Where a pump motor's 8 mm shaft leaves a dry case, this cap must keep out 4 m of water. The datum is the case's flat outer face, on the shaft's axis. The case wall is 3 thick with a 20 mm hole and four of 4.3 mm for the motor's screws. Behind it the motor's pilot, 16 across, stands 2.8 high from the wall's inner face, and the motor has four M4 threads on a 19 mm radius at 45°, 135° and so on. A shaft seal, 8 × 16 × 5, has to run true to the shaft. The outlet duct stands on two feet 25.5 either side of the axis, 15 out from the face, each fixed by a 4 mm screw. Under each foot is a seat 8.3 across and 1 deep, one round and one slotted. Below the shaft the hull floor, which is lowered over the case with the cap already on, has a slot 9.3 to 9.6 wide, the shaft's way in. It must be plugged about 35 to 38 off the axis, as far as 20 out. Make 6,000 a year.

The seal only lasts if it is concentric with the shaft, so I centre the cap on the motor and not on the case. A short spigot passes through the case's hole with 0.2 mm to spare, and its 15.92 mm bore grips the 16 mm pilot. The seal's 16 mm seat is in line with that bore and moulded in the same piece.

Glass-filled polypropylene is stiff enough for the 4.5 mm plate, 62 mm across, and needs no machining. A groove 1.5 mm deep squeezes a 2 mm O-ring by a quarter against the case. The four motor screws lie inside that ring, so they need sealing washers under their heads.

Two bosses, 16 mm high, carry the duct. They stand 1 mm into its feet and so centre it. A finger, 8.8 mm wide and 20 mm long, fills the slot once the floor is down over the cap, which saves a separate plug.

The part in CadQuery (millimetres):

```python
"""Pump cap. z = 0 lies on the motor case, and y points down, to the slot in the floor; groove for the O-ring; the seat for seal 8 x 16 is in line with the bore that grips the motor's pilot."""

import cadquery as cq

WALL = 3
DRAFT = 0.6
PILOT = 3.2
BOSS = 8.4
SEAT_GRIP = 0.08
PUMP_FACE = 132
PUMP_BOLTS = 19
CAP, CAP_R, PUMP_SPIGOT, PUMP_BOLT_HOLE, O_RING = 4.5, 31, 20, 4.3, (46, 2)
PUMP_PILOT = (16, 2.8)
DUCT_SEAT = 1
FLOOR_SLOT, FINGER = (4.9, 151), (35.5, 38, 20)  # the pump's shaft passes the slot; a finger of the cap then shuts it
DUCT_FOOT = 150
DUCT_BOLTS = 25.5


def block(x0, x1, y0, y1, height):
    """A block that stands on z = 0 and narrows upward by the draft."""
    return (
        cq.Workplane("XY")
        .center((x0 + x1) / 2, (y0 + y1) / 2)
        .rect(x1 - x0, y1 - y0)
        .extrude(height, taper=DRAFT)
    )


def duct_pegs(d, length, draft):
    """Round bosses or holes for the duct's screws, d across at the top, drawn downward."""
    return (
        cq.Workplane("XY", origin=(0, 0, top))
        .workplane(invert=True)
        .pushPoints([(DUCT_BOLTS, 0), (-DUCT_BOLTS, 0)])
        .circle(d / 2)
        .extrude(length, taper=draft)
    )


groove, top = O_RING[0] / 2, DUCT_FOOT + DUCT_SEAT - PUMP_FACE - WALL
spigot, pilot, (near, far, reach), half = PUMP_SPIGOT / 2, PUMP_PILOT[0] / 2, FINGER, FLOOR_SLOT[0] - 0.5

profile = [
    (4.6, 0),
    (pilot - SEAT_GRIP / 2, 0),
    (pilot - SEAT_GRIP / 2, -2.3),
    (pilot + 0.4, -2.7),
    (spigot - 0.45, -2.7),
    (spigot - 0.1, -2.3),
    (spigot - 0.1, 0),
    (groove - 0.3, 0),
    (groove - 0.3, 1.5),
    (groove + 2.4, 1.5),
    (groove + 2.4, 0),
    (CAP_R, 0),
    (CAP_R - 0.1, CAP),
    (10.8, CAP),
    (10.7, 8),
    (8.5, 8),
    (8, 7.5),
    (8, 2.5),
    (5, 2.5),
]
pump_holes = (
    cq.Workplane("XY")
    .polarArray(PUMP_BOLTS, 45, 360, 4)
    .circle(PUMP_BOLT_HOLE / 2)
    .extrude(CAP, taper=-DRAFT)
)

result = (
    cq.Workplane("XZ")
    .polyline(profile)
    .close()
    .revolve(360, (0, 0), (0, 1))
    .union(duct_pegs(BOSS - 0.2, top - CAP, -DRAFT))
    .union(block(-half, half, CAP_R - 2, far, WALL))
    .union(block(-half, half, near, far, reach))
    .cut(duct_pegs(PILOT + 0.1, 11.5, DRAFT))
    .cut(pump_holes)
)
```
